- Holds a small servo motor in a robot's fork and lets a fitter tension its toothed belt.
- Datum: motor axis at mid-adjustment, on the fork's seat; x along the belt.
- Motor, below the plate: 40 mm square, spigot 30 mm across and 2.5 mm high, M4 threads on a 46 mm circle at 45° to x.
- Fork: recessed seat 80 × 47 mm with 5 mm corners; a 48 × 45 mm window lets the motor through. M4 threads at x ±29, y ±15.
- Adjustment: ±1.5 mm along x.
- Belt pull about 100 N, 21 mm above the seat; motor torque 1.4 N m at peak.
- Dry, closed room. Two in each robot, so 3,000 a year.

The motor has to slide under load-free screws and then stay put, so I put the slots in a separate flat plate. It is 3 mm DC01, laser-cut, tumbled and zinc plated. Three millimetres also take in the whole 2.5 mm spigot.

The plate is 74 × 44 mm. In the 80 mm seat it has 3 mm at each end, twice the travel. Four slots, 4.5 mm wide with 3 mm between end centres, give the ±1.5 mm.

The 30.3 mm bore centres the motor. It also leaves the weakest section, 13.7 mm of width: 100 N × 21 mm bends it to about 100 MPa, before the motor's own flange helps.

Two motor screws on a diagonal are enough, as 1.4 N m puts only about 30 N on each.

CAD program (CadQuery, mm):

```python
"""Motor plate."""

import cadquery as cq

CLEAR = {3: 3.4, 4: 4.5, 5: 5.5, 6: 6.6, 8: 9, 10: 11, 12: 13.5, 16: 18}
WRIST_SERVO_PILOT, WRIST_SERVO_CIRCLE = 30, 46
SHEET = 3
MOTOR_PLATE, BELT_SLOT = (74, 44), 3
MOTOR_PLATE_HOLES = [(x, y) for x in (-29, 29) for y in (-15, 15)]

plate = (
    cq.Workplane("XY")
    .rect(*MOTOR_PLATE)
    .extrude(SHEET)
    .edges("|Z")
    .fillet(5)
    .faces(">Z")
    .workplane(origin=(0, 0, SHEET))
    .hole(WRIST_SERVO_PILOT + 0.3)
    .pushPoints(MOTOR_PLATE_HOLES)
    .slot2D(BELT_SLOT + CLEAR[4], CLEAR[4])  # slots tension the belt
    .cutThruAll()
    .polarArray(WRIST_SERVO_CIRCLE / 2, 45, 360, 2)
    .hole(CLEAR[4])
)

result = plate
```
